Top plate of a welded box girder that carries a travelling bridge. x runs from the front column, y from the girder's middle toward the bridge.

- The girder is 300 mm wide. This piece fills it between end plates at x = -950 and 5,860, on two upright webs 10 mm thick, flush with its edges.
- A guide rail, 34 mm wide, runs along y = 115. It has M8 screws every 80 mm from x = -880, and lies in a cast bed that takes up 3 mm of bow.
- A cable trough takes M6 screws at y = -133 (x = -730, 2,490, 5,710) and y = -7 (x = 1,870, 5,090). The cable chain's end takes two more at x = 4,080, y = -133 and -7.
- Four cables, 90 mm across in all, come up near x = 3,965, y = -70, already bending toward +x.
- Bending puts up to 190 kN of thrust along the piece.
- Our mill reaches 640 mm. Two a year.

At 6,810 mm the plate is far beyond the mill, so it must work as cut. It is laser-cut from 20 mm S355, and the rail's bed makes up for its bow. All threads are cut in line after the box is welded, since welding would shift them.

There are 85 M8 threads for the rail and seven M6 for trough and chain, all right through the plate. The 20 mm gives the M8 screws ample thread. The rail's edge is 8 mm from the inner face of the web, so its load goes almost straight into the web and bends the plate little.

The cables come up through a window 100 mm square with 12 mm corners, which leaves room for a lining 2 mm thick. With a rail thread beside it, this is the weakest section: 190,000 N over 192 x 20 mm is 49 MPa.

The part in CadQuery (millimetres):

```python
"""Near front top flange."""

import cadquery as cq


def row(count, pitch, centre=0):
    return [centre + (k - (count - 1) / 2) * pitch for k in range(count)]


RUNWAY_Y = 5000
RUNWAY_X = (-975, 8485)
SPLICE_X = 5880
RUNWAY_W = 300
FLANGE_T = 20
SPLICE_T = 20
CAP_T = 25
FRONT_RUN = (RUNWAY_X[0] + CAP_T, SPLICE_X - SPLICE_T)
RAIL_PITCH = 80  # a screw in every hole
X_RAIL_MID = 3755
X_RAIL_HOLES = row(117, RAIL_PITCH, 5)
X_RAIL_Y = 4885
X_CHAIN_W = 110
TONGUE_L = 40  # end brackets
TONGUE_EAR = 8
TROUGH_L = 3220
TROUGH_Y = -5070
TROUGH_X = 3890
TROUGH_SCREWS = [(-1400, -63), (1200, 63)]
X_CHAIN_FIXED = 4100
RISER_X = 3965
RISER_SLOT = (100, 100, 12)


def within(run, spots):
    return [(x, y) for x, y in spots if run[0] < x < run[1]]


RAIL_LINE, TROUGH_LINE = RUNWAY_Y - X_RAIL_Y, RUNWAY_Y + TROUGH_Y
TROUGH_MIDS = row(3, TROUGH_L, TROUGH_X)

rail = [(X_RAIL_MID + x, RAIL_LINE) for x in X_RAIL_HOLES]
small = [(mid + x, TROUGH_LINE + y) for mid in TROUGH_MIDS for x, y in TROUGH_SCREWS]
small += [(X_CHAIN_FIXED - TONGUE_L / 2, TROUGH_LINE + y) for y in row(2, X_CHAIN_W + 2 * TONGUE_EAR)]

length, width, radius = RISER_SLOT
riser = (
    cq.Workplane("XY")
    .box(length, width, 2 * FLANGE_T)
    .edges("|Z")
    .fillet(radius)
    .translate((RISER_X, TROUGH_LINE, 0))
)

result = (
    cq.Workplane("XY")
    .box(FRONT_RUN[1] - FRONT_RUN[0], RUNWAY_W, FLANGE_T)
    .translate((sum(FRONT_RUN) / 2, 0, 0))
    .cut(riser)
    .faces(">Z")
    .workplane(origin=(0, 0, 0))
    .pushPoints(within(FRONT_RUN, rail))
    .hole(8)
    .faces(">Z")
    .workplane(origin=(0, 0, 0))
    .pushPoints(within(FRONT_RUN, small))
    .hole(6)
)
```
